A robot's wrist swings ±130° between the two cheeks of a fork. A gear unit holds it on one side and fixes it sideways. Your part is the pivot on the other side, put in from outside when the wrist is already in place.

Measure inward from the cheek's machined outer face, Ø94:
- cheek bore Ø60 H7, 12 deep;
- ball bearing 50 × 65 × 7, glued in the wrist, from 14 to 21. It must be free to shift along the pivot.

Two motor leads pass through the middle with their connectors on, 23 × 12 in section, inside a plastic bush with a 4 mm wall.

The worst radial load is about 1250 N at the bearing, with tool and wrist swung at 3 g. There is no thrust. Outside the face, keep within 12 mm. Dust-protected, greased. 300 a year.

The hole comes first. A connector of 23 × 12 measures 26 across its corners, and the bush adds 8, so at least 34 is needed. I make it 36, which leaves a 7 mm wall inside the Ø50 bearing. Stress is no issue: 1250 N acts only 4.5 mm from the journal's root. Fit and stiffness decide, so it is turned from C45 tube and blackened.

All diameters step down inward, because the part goes in from outside. The flange is Ø86 × 6, with six M4 screws on Ø74. Screw heads included, it stands 10 mm out. A spigot 0.02 under the Ø60 bore centres it and ends at 11.5, just inside the cheek.

The journal is Ø49.98 and runs from 13 to 22, 1 mm beyond the bearing at each end. The Ø54 shoulder stops 1 mm short of the inner ring. So the bearing can float, and the gear unit alone fixes the wrist sideways.

The model, in build123d:

```python
"""Wrist trunnion. The hollow pin that carries the wrist in the cheek opposite the gear unit; two motor leads pass through it."""

import math
from dataclasses import dataclass
from build123d import *

FIT = 0.02
PITCH = {3: 0.5, 4: 0.7, 5: 0.8, 6: 1, 8: 1.25, 10: 1.5, 12: 1.75}
CLEAR = {3: 3.4, 4: 4.5, 5: 5.5, 6: 6.6, 8: 9, 10: 11}
TRUNNION_SEAT = -56
TRUNNION_PILOT = 60
WRIST_HALF = 42
BEARING_BORE = 50
BEARING_W = 7


def polar(r, angle):
    return r * math.cos(math.radians(angle)), r * math.sin(math.radians(angle))


def on_z(z, way=1, x=0, y=0):
    return Plane((x, y, z), x_dir=(1, 0, 0), z_dir=(0, 0, way))


def spots(face, points):
    return [face.location * Pos(x, y) for x, y in points]


def ring(face, circle, count, start=0):
    return spots(face, [polar(circle / 2, start + 360 * k / count) for k in range(count)])


def turned(profile, face=Plane.XY):
    """A solid of revolution about the face's normal, from (radius, height) or (radius, height, corner radius) points."""
    return Solid.revolve(Plane.XZ * rounded(profile), 360, Axis.Z).moved(face.location)


def rounded(points):
    """A closed outline through (x, y) or (x, y, corner radius) points."""
    face = Face(Wire.make_polygon([p[:2] for p in points]))
    for p in points:
        if len(p) > 2:
            face = face.fillet_2d(p[2], [face.vertices().sort_by_distance((*p[:2], 0))[0]])
    return face if face.normal_at().Z > 0 else -face


@dataclass(frozen=True)
class Holes:
    """Holes that run down from their places. A blind thread is drilled three pitches deeper, and a dowel's seat 2; sink is a counterbore above the place."""
    places: list
    d: float
    depth: float
    kind: str = "through"  # through, reamed or tapped; with a floor: drilled, dowel (reamed), pin (reamed to its floor) or blind (tapped)
    sink: tuple = ()
    fine: float = 0

    @property
    def pitch(self):
        return self.fine or PITCH[self.d]

    @property
    def drill(self):
        return round(self.d - self.pitch + 0.01, 1) if self.kind in ("tapped", "blind") else self.d - 0.2 * (self.kind in ("reamed", "dowel", "pin"))

    @property
    def drilled(self):
        return self.depth + (3 * self.pitch if self.kind == "blind" else 2 * (self.kind == "dowel"))

    def solids(self):
        top = [(self.d / 2, 0), (self.sink[0] / 2, 0), (self.sink[0] / 2, self.sink[1]), (0, self.sink[1])] if self.sink else [(self.d / 2, 1), (0, 1)]
        tip = [(self.drill / 2, -self.drilled), (self.drill / 2, -self.depth)] if self.drilled > self.depth else []
        hole = turned([(0, -self.drilled), *tip, (self.d / 2, -self.depth), *top])
        return [hole.moved(place) for place in self.places]

    def heads(self, grip=0):
        return [place * Pos(0, 0, grip) for place in self.places]

    def threads(self):
        return [{"male": False, "d": self.d, "pitch": self.pitch, "from": list(p.position), "to": list((p * Pos(0, 0, -self.depth)).position)} for p in self.places]


def machine(*features):
    """Cuts seats and holes from the piece that is being built."""
    for feature in features:
        add(feature.solids(), mode=Mode.SUBTRACT)


def revolved(profile, *holes):
    """A turned piece about z, with its holes."""
    with BuildPart() as part:
        with BuildSketch(Plane.XZ):
            add(rounded(profile))
        revolve(axis=Axis.Z)
        machine(*holes)
    return part.part


def broken(profile, edge=0.5):
    """A turned outline with every outside corner chamfered."""
    out, area = [], sum(a[0] * b[1] - b[0] * a[1] for a, b in zip(profile, profile[1:] + profile[:1]))
    for before, here, after in zip(profile[-1:] + profile, profile, profile[1:] + profile[:1]):
        back, on = (Vector(before) - Vector(here)).normalized(), (Vector(after) - Vector(here)).normalized()
        outside = on.cross(back).Z * area > 0 and here[0] > 0 and abs(on.dot(back)) < 0.01
        out += [(here[0] + edge * way.X, here[1] + edge * way.Y) for way in (back, on)] if outside else [here]
    return out


TRUNNION_D, TRUNNION_CIRCLE, TRUNNION_T = 86, 74, 6
TRUNNION_STEP = -TRUNNION_SEAT - WRIST_HALF - 1  # the bearing floats on the pin; the gear unit alone locates the wrist along its axis
JOURNAL, TRUNNION_WAY, TRUNNION_END = BEARING_BORE - FIT, 36, TRUNNION_STEP + BEARING_W + 2
TRUNNION_PROFILE = broken([(TRUNNION_WAY / 2, -TRUNNION_T), (TRUNNION_D / 2, -TRUNNION_T), (TRUNNION_D / 2, 0), (TRUNNION_PILOT / 2 - FIT / 2, 0), (TRUNNION_PILOT / 2 - FIT / 2, TRUNNION_STEP - 1.5),
                           (27, TRUNNION_STEP - 1.5), (27, TRUNNION_STEP), (JOURNAL / 2, TRUNNION_STEP), (JOURNAL / 2, TRUNNION_END), (TRUNNION_WAY / 2, TRUNNION_END)])
TRUNNION_BOLTS = Holes(ring(on_z(-TRUNNION_T, -1), TRUNNION_CIRCLE, 6, 30), CLEAR[4], TRUNNION_T)

result = revolved(TRUNNION_PROFILE, TRUNNION_BOLTS)
```
